This is the front, display-side half of a hand-held pipette's handle, 5,000 a year, wiped with 70% ethanol; sizes run from the handle's axis and lower edge. It meets the back half, whose lip laps 1.2 mm into it, on the plane through the axis, closes round a Ø17.4 barrel at the bottom and a Ø7 bushing at the top, 104 up, and takes 2.2 mm thread-forming screws from behind at ±8.2, 18 up, through lugs 2 mm thick centred on the seam, and at ±9.6, 100.2 up, through lugs that start at the seam. It clears a display frame 22 wide from 53.7 to 91 up and a USB socket in one side, 88.5 up, guides a button's 4.9 mm tongue whose lower end drops from 98.7 to 93.7 and stops there under 60 N, and keeps a Ø2.5 upright rod, 12.5 ahead of the axis, from moving forward at about 50 up.

The shell must be light, tough in the hand and full of openings, so I mould it in PC-ABS, pulled square to the seam. Walls are 1.5 mm and thicken to 2 mm along the seam, where a rebate 1.4 mm deep takes the back half's lip with 0.2 mm to spare.

Four bosses with 1.8 mm pilot holes take the screws. The lower two stop 1 mm short of the seam, so they clamp the centred lugs; the upper two reach it.

The button's slot is 5.3 mm wide and open at the top, and its lower end is the button's stop. The way for the rod's bend cuts into the 4.9 × 1.5 mm contact, but even if only half of that area bears, 60 N is 16 MPa there, which PC-ABS stands. A rib 1.2 mm thick ends 0.3 mm in front of the rod, close enough to hold it back without rubbing. The notch for the USB socket is open at the seam, so it needs no slide in the mould.

The part in FreeCAD (millimetres):

```python
"""Front shell."""

import FreeCAD as App
import Part
from FreeCAD import Vector
from math import radians, sqrt, tan

DRAFT, FINE = 1, 0.5  # degrees: usual, and on faces that others rest on
LEAN = tan(radians(DRAFT))
PILOT = 1.8
PLAY = 0.2
LIP = 1.2  # how far a housing's back half laps into the front half
EJECT = 5
WALL = 1.5
HANDLE_TOP = 104
HANDLE_ROWS = [  # height, half width, depth to the front and to the back, fullness
    (-13, 11.3, 10.6, 11, 0.5), (0, 11.5, 11.5, 11.5, 0.55), (13, 11.8, 13.2, 12.8, 0.66),
    (26, 12.2, 15.5, 14.3, 0.78), (39, 12.7, 17, 15.2, 0.84), (52, 13.2, 17.8, 15.5, 0.85),
    (65, 13.5, 18, 15.5, 0.85), (78, 13.8, 18, 15.5, 0.85), (91, 14, 18, 15.5, 0.85),
    (104, 14, 18, 15.5, 0.85), (117, 14, 18, 15.5, 0.85)]
SHELL_SCREWS, LUG = [(-8.2, 18), (8.2, 18)], 1
SEAM_WALL, SEAMS = 2, [(1, 14), (22, 97.3)]  # the lapped stretches between the screws
CAP_SCREWS, SHELL_BOSS = [(-9.6, 100.2), (9.6, 100.2)], 4.4
WINDOW = [(0, 90), (10, 87.5), (10, 72), (9.5, 55.8), (0, 54.7)]
TONGUE = 5
TONGUE_Z = 98.7
BUSHING = 7
BARREL = 17.4
ROD = 2.5
ROD_Y = -12.5
ROD_PIN_Z = 48
BOARD_THICK = 1
BOARD_Y = -9
BOARD_FACE = BOARD_Y - BOARD_THICK
USB_Z = 88.5


def pull(points, start, end, taper=DRAFT):
    """Extrudes a counterclockwise front-view polygon from y = start to y = end; its walls lean in by the draft."""
    lean = abs(end - start) * tan(radians(taper))
    near = [Vector(x, start, z) for x, z in points]
    count = len(near)
    far = []
    for i, p in enumerate(near):
        a = (p - near[i - 1]).normalize()
        b = (near[(i + 1) % count] - p).normalize()
        inward = Vector(-a.z - b.z, 0, a.x + b.x)
        far.append(p + inward * (lean / (1 + a.dot(b))) + Vector(0, end - start, 0))
    outlines = [near, far]
    for i in range(count):
        j = (i + 1) % count
        outlines.append([near[i], near[j], far[j], far[i]])
    faces = [Part.Face(Part.makePolygon(o + [o[0]])) for o in outlines]
    return Part.makeSolid(Part.makeShell(faces))


def both_sides(shape):
    return [shape, shape.mirror(Vector(0, 0, 0), Vector(1, 0, 0))]


def grip(inset=0):
    """The handle's front, inset from its outer surface. Fullness 0.55 is an ellipse, 1 a rounded box."""
    sections = []
    for z, half, depth, _, full in HANDLE_ROWS:
        a, b, y = half - inset, inset - depth, 0.5
        right = [(a, y), (a - LEAN * depth, y + full * (b - y)), (full * a - LEAN * depth, b)]
        poles = [Vector(px, py, z) for px, py in right] + [Vector(-px, py, z) for px, py in reversed(right)]
        curve = Part.BSplineCurve()
        curve.buildFromPolesMultsKnots(poles, [4, 2, 4], [0, 1, 2], False, 3)
        sections.append(Part.Wire([curve.toShape(), Part.LineSegment(poles[-1], poles[0]).toShape()]))
    return Part.makeLoft(sections, True, False, False, 8)


def span(width, low, top, x=0):
    """A front-view rectangle between two heights."""
    return [(x - width / 2, low), (x + width / 2, low), (x + width / 2, top), (x - width / 2, top)]


def spots(places, diameter, start, end, taper):
    """Round pegs of one size from y = start to y = end."""
    length, r = abs(end - start), diameter / 2
    return [Part.makeCone(r, r - length * tan(radians(taper)), length, Vector(x, start, z), Vector(0, end - start, 0))
            for x, z in places]


def seam(rows, wall, low, top):
    """Along both sides of a housing: the rebate that takes the lip of the back half."""
    play = 0.1
    curves = []
    for inset in (wall / 2 - play, wall - 0.1 + 4 * play):
        curve = Part.BSplineCurve()
        curve.interpolate([Vector(half - inset, 0.3, z) for z, half, *_ in rows])
        curves.append(curve)
    outer, inner = curves
    strip = Part.Face(Part.Wire([
        outer.toShape(),
        Part.LineSegment(outer.EndPoint, inner.EndPoint).toShape(),
        inner.toShape(),
        Part.LineSegment(inner.StartPoint, outer.StartPoint).toShape()]))
    strip = strip.extrude(Vector(0, -(0.3 + LIP + 2 * play), 0))
    stretch = Part.makeBox(30, 10, top - low + 4 * play, Vector(0, -5, low - 2 * play))
    return both_sides(strip.common(stretch))


def shell_body(inset):
    return pull(span(40, inset, HANDLE_TOP - inset), 0, -25, FINE).common(grip(inset))


def half_width(height):
    for (low, a, *_), (top, b, *_) in zip(HANDLE_ROWS, HANDLE_ROWS[1:]):
        if low <= height <= top:
            return a + (b - a) * (height - low) / (top - low)


def window_outline(margin, y, grow=0):
    """The window with rounded corners, at depth y; grow offsets the finished outline."""
    top, upper, waist, lower, low = [
        Vector(x and x + margin, y, z + way * margin) for (x, z), way in zip(WINDOW, (1, 0.8, 0, -0.8, -1))]
    upper_left, waist_left, lower_left = [Vector(-p.x, y, p.z) for p in (upper, waist, lower)]
    sides = [Part.Arc(lower, waist, upper).toShape(), Part.Arc(upper, top, upper_left).toShape(),
             Part.Arc(upper_left, waist_left, lower_left).toShape(), Part.Arc(lower_left, low, lower).toShape()]
    circles = [(side.Curve.Center, side.Curve.Radius) for side in sides]
    r = 3 + margin

    def toward(center, point, radius):
        return center + (point - center).normalize() * radius

    corners = []  # centres of the corner rounds
    for i in range(4):
        (a, ra), (b, rb) = circles[i], circles[(i + 1) % 4]
        distance = (b - a).Length
        u = (b - a).normalize()
        along = ((ra - r) ** 2 - (rb - r) ** 2 + distance ** 2) / (2 * distance)
        across = sqrt((ra - r) ** 2 - along ** 2)
        corners.append(a + u * along + Vector(-u.z, 0, u.x) * across)

    ends = [(toward(c, corners[i - 1], radius + grow), toward(c, corners[i], radius + grow))
            for i, (c, radius) in enumerate(circles)]
    edges = []
    for i, (c, radius) in enumerate(circles):
        start, end = ends[i]
        following = ends[(i + 1) % 4][0]
        edges.append(Part.Arc(start, toward(c, (start + end) * 0.5, radius + grow), end).toShape())
        edges.append(Part.Arc(end, toward(corners[i], (end + following) * 0.5, r + grow), following).toShape())
    return Part.Wire(edges)


def corner_outline(y, grow=0):
    """A boss in the upper right corner, rounded about the cap's screw."""
    (x, z), r = CAP_SCREWS[1], SHELL_BOSS / 2
    right, top = x - r + 12, z - r + 12
    r += grow
    start, end = Vector(x - r, y, z), Vector(x, y, z - r)
    middle = Vector(x - r / sqrt(2), y, z - r / sqrt(2))
    rest = Part.makePolygon([end, Vector(right, y, z - r), Vector(right, y, top), Vector(x - r, y, top), start])
    return Part.Wire([Part.Arc(start, middle, end).toShape()] + rest.Edges)


room = shell_body(WALL)
for low, top in SEAMS:  # the wall thickens toward the seam
    heights = [low] + [row[0] for row in HANDLE_ROWS if low < row[0] < top] + [top]
    points = [(15, low), (15, top)] + [(half_width(z) - SEAM_WALL, z) for z in reversed(heights)]
    room = room.cut(both_sides(pull(points, 0, -12, -FINE)))
room = room.cut(spots(SHELL_SCREWS, SHELL_BOSS, -LUG, -25, -DRAFT))
# bosses in the upper corners, which clamp the cap's lugs
boss = Part.makeLoft([corner_outline(0), corner_outline(-25, 25 * tan(radians(FINE)))], True, True)
room = room.cut(both_sides(boss))
# keeps the upright rod from moving forward
room = room.cut(pull(span(4, ROD_PIN_Z + 2, ROD_PIN_Z + 3.2), ROD_Y - ROD / 2 - 0.3, -25, -DRAFT))

shell = shell_body(0).cut(room)
for low, top in SEAMS:
    shell = shell.cut(seam(HANDLE_ROWS, SEAM_WALL, low + 0.1, top - 0.1))
for z, diameter in ((WALL / 2, BARREL + PLAY), (HANDLE_TOP - WALL / 2, BUSHING + PLAY)):
    height = WALL + 0.6
    shell = shell.cut(Part.makeCylinder(diameter / 2, height, Vector(0, 0, z - height / 2)))
for places, depth in ((SHELL_SCREWS, 8.5), (CAP_SCREWS, 13)):
    shell = shell.cut(spots(places, PILOT, 0, -depth, FINE))
# opening for the display frame
opening = Part.makeLoft([
    window_outline(1.1, -19),
    window_outline(1.1, BOARD_FACE, (BOARD_FACE + 19) * tan(radians(FINE)))], True, True)
shell = shell.cut(opening)
# slot for the button
slot_low = TONGUE_Z - EJECT - 0.05
shell = shell.cut(Part.makeBox(TONGUE + 0.3, 15, HANDLE_TOP + 1 - slot_low,
                               Vector(-(TONGUE + 0.3) / 2, BOARD_FACE - 15, slot_low)))
# notch for the USB socket
shell = shell.cut(pull(span(6, USB_Z - 4.9, USB_Z + 4.9, 14), 0, BOARD_FACE - 0.2))

result = shell.removeSplitter()
Part.show(result)
```
